We need four hubs a year to carry the wheels of a snow rover on their axles.

Datum is the face against which the wheel sits; plus is outward.
- Wheel: a 4.76 mm plate with a 60 mm centre hole and six M8 screws on a 100 circle. Behind it only a 122 mm circle is clear.
- Axle: 30 mm, with an 8 x 7 x 25 key centred at +5.4, sunk 4 mm into the axle. Its shoulder is at +23.4; beyond it a nut with a 40 mm washer clamps everything inward.
- A seal sleeve, 40 mm outside, ends at -13.6 and takes that clamping force.
- The fixed bearing housing, 66 mm outside, ends at -15.6. Its shaft seal needs shelter from snow and grit.

Peak torque is 80 N·m. The wheel also tilts the hub with 33 N·m in a skidding turn. It works at -40 °C.

The hub's bore runs from -13.6 to +24.4, so it stands 1 mm past the axle's shoulder and the nut clamps the hub, not the axle.

At 80 N·m the key pushes with 80 / 0.015 = 5,330 N. On 17 mm of straight flank, 3 mm high, that is 105 MPa, well under the yield of 6061-T6, so steel isn't needed. A 48 mm boss leaves 5.7 mm of wall over the keyway.

The flange is 116 mm across, which clears the 122 mm circle by 3 mm. It is 12 mm thick, to give the M8 screws a full thread. A 59.8 mm pilot, 6 mm long, centres the wheel.

Inboard, a lip with a 68 mm bore reaches 6 mm over the housing's nose with a 1 mm gap, and keeps most snow from the seal.

Bore, pilot and wheel face are turned in one chucking, so that the wheel runs true. The keyway is broached.

The part in CadQuery (millimetres):

```python
"""Hub. Its lip runs round the housing's nose as a labyrinth ahead of the seal.
z points outward; the face against which the wheel sits, the brief's datum, is at z = 88.62."""

import cadquery as cq

DRIVE_T = 4.76
WEB_T = DRIVE_T
KEEL = 178
TRACK = 538
WHEEL_MID = TRACK / 2 - KEEL
WHEEL_BOLTS, WHEEL_CIRCLE, WHEEL_PILOT = 6, 100, 60
LEAD_IN = 0.5
AXLE_D = 30
HUB_FROM = 75
HUB_TO = 113
HUB_FACE = WHEEL_MID - WEB_T / 2
HUB_D, HUB_FLANGE_T, HUB_BOSS_D, HUB_PILOT_L = 116, 12, 48, 6
LABYRINTH_BORE, LABYRINTH_D, LABYRINTH_L = 68, 74, 8
KEY_W = 8
KEYWAY_TO = 18.3


def turned(profile):
    """Revolves a profile of (diameter, station) about z."""
    return (
        cq.Workplane("XZ")
        .polyline([(d / 2, z) for d, z in profile])
        .close()
        .revolve(360, (0, 0, 0), (0, 1, 0))
    )


def bore(d, z0, z1, c=LEAD_IN):
    """A bore with a lead-in at each mouth, from z1 back to z0."""
    return [(d + 2 * c, z1), (d, z1 - c), (d, z0 + c), (d + 2 * c, z0)]


HUB_INBOARD = [
    (LABYRINTH_D, HUB_FROM - LABYRINTH_L),
    (LABYRINTH_D, HUB_FACE - HUB_FLANGE_T),
    (HUB_D - 2 * LEAD_IN, HUB_FACE - HUB_FLANGE_T),
    (HUB_D, HUB_FACE - HUB_FLANGE_T + LEAD_IN),
]
HUB_OUTBOARD = [
    (HUB_D, HUB_FACE - LEAD_IN),
    (HUB_D - 2 * LEAD_IN, HUB_FACE),
    (WHEEL_PILOT - 0.2, HUB_FACE),
    (WHEEL_PILOT - 0.2, HUB_FACE + HUB_PILOT_L - 1),
    (WHEEL_PILOT - 2.2, HUB_FACE + HUB_PILOT_L),
    (HUB_BOSS_D, HUB_FACE + HUB_PILOT_L),
    (HUB_BOSS_D, HUB_TO - LEAD_IN),
    (HUB_BOSS_D - 2 * LEAD_IN, HUB_TO),
]

hub = turned([
    *HUB_INBOARD,
    *HUB_OUTBOARD,
    *bore(AXLE_D, HUB_FROM, HUB_TO),
    (LABYRINTH_BORE, HUB_FROM),
    (LABYRINTH_BORE, HUB_FROM - LABYRINTH_L),
])

keyway = (
    cq.Workplane("XY", origin=(0, 0, HUB_FROM))
    .box(KEYWAY_TO, KEY_W, HUB_TO - HUB_FROM, centered=(False, True, False))
)

wheel_holes = (
    cq.Workplane("XY", origin=(0, 0, HUB_FACE - HUB_FLANGE_T))
    .polarArray(WHEEL_CIRCLE / 2, 0, 360, WHEEL_BOLTS)
    .circle(8 / 2)
    .extrude(HUB_FLANGE_T)
)

result = hub.cut(keyway).cut(wheel_holes)
```
